If the shoulder of a welding robot runs past its limit, a flat pad on the upper arm hits this part end on, 95 mm from the axis at one end of travel and 165 mm at the other. It must bear the drive's 800 N·m peak undamaged, yet in a runaway take up about 200 J while the drive still pushes, and spare the castings behind it. It is held on a flat seat by one M6 thread, 10.5 mm deep, in line with the blow; a used one is thrown away, so 60 a year plus spares.

The drive's push is greatest at the shorter lever: 800 / 0.095 = 8.4 kN. The part must stand that and give way not far above it. A thin tube that folds up does both, where a rubber stop this small would pass the blow on.

I turn a cup from 6063-T6, which is ductile enough to fold without breaking up. It is 24 mm across with a 1.5 mm wall, so its section is 106 mm² and the drive's peak gives 79 MPa, well below yield. I estimate that it folds at 19 kN. Over 22 mm that leaves (19 − 8.4) × 22 = 233 J for the arm, to be confirmed by crushing samples.

The cup is 34 mm high. After 22 mm of folding 12 mm remain, clear of the M6 head, whose top is 9 mm above the seat. The head sits inside on a 3 mm floor, and the open end faces the pad.

The part in CadQuery (millimetres):

```python
"""J2 buffer."""

import cadquery as cq

CLEAR = {3: 3.4, 4: 4.5, 5: 5.5, 6: 6.6, 8: 9, 10: 11, 12: 13.5, 16: 17.5}
J2_BUFFER = dict(d=24, wall=1.5, height=34, floor=3, screw=6, thread=10.5)  # 19 kN over 22 mm

cup = J2_BUFFER

buffer = (
    cq.Workplane("XY")
    .circle(cup["d"] / 2)
    .extrude(cup["height"])
    .faces(">Z")
    .workplane()
    .hole(cup["d"] - 2 * cup["wall"], cup["height"] - cup["floor"])
    .faces("<Z")
    .workplane()
    .hole(CLEAR[cup["screw"]])
)

result = buffer
```
